Loose fibre must be kept out of a plain bush, flange 20 across and 1 thick, in the wall of a wool carder, where the shaft of the small drum enters it; the drum's beech core, 67 mm across, ends 5.3 mm short of that wall, and its wires reach a diameter of 95. A larger drum, 276 over its wires, turns on a parallel axis 186 away with its end 6.75 from the same wall, and a tray lies 90 below the small drum's axis. On the core's end face sits a circlip, 18 across and 1 thick, that pliers must still reach; each drum can shift 0.2 endwise, and 400 machines are built a year.

A disc that turns with the small drum screens the bush from both drums without rubbing on anything. It is milled from 3 mm ABS plate and screwed to the core's end. That leaves 2.3 mm to the wall and 1.45 to the end of the large drum, more than their endwise shift. The gap at the wall stays open, so some loose fibre can still drift in round the rim; what gathers there must be picked out before it works into the bush.

The diameter of 132 carries it 18.5 mm past the small drum's wires. It also overlaps the large drum's wires by 66 + 138 − 186 = 18 mm, so fibre at the nip meets the disc before it can reach the wall. The tray is still 24 below.

The 26 mm centre hole leaves 4 mm round the circlip for the pliers. Three countersunk 3 mm screws on a 22 mm radius stand well inside the 67 mm core, and their heads lie flush towards the wall. The outer edge on that side has a 1 mm chamfer.

The model, in CadQuery:

```python
"""Guard disc."""

from math import cos, radians, sin
import cadquery as cq

DISC_SCREW = (3, 20)
CLEAR = {2.5: 3, 3: 3.4, 3.5: 4, 4: 4.5}
DISC_D, DISC_T, DISC_EDGE = 132, 3, 1  # keeps fibre off the bush
DISC_HOLE = 26  # round the circlip and its pliers
DISC_SCREWS = [(22 * cos(radians(a)), 22 * sin(radians(a))) for a in (90, 210, 330)]

disc = (
    cq.Workplane("XY")
    .circle(DISC_D / 2)
    .extrude(DISC_T)
    .faces(">Z")
    .edges()
    .chamfer(DISC_EDGE)
    .faces(">Z")
    .workplane(origin=(0, 0, 0))
    .hole(DISC_HOLE)
    .faces(">Z")
    .workplane(origin=(0, 0, 0))
    .pushPoints(DISC_SCREWS)
    .cskHole(CLEAR[DISC_SCREW[0]], 2 * DISC_SCREW[0], 90)
)

result = disc
```
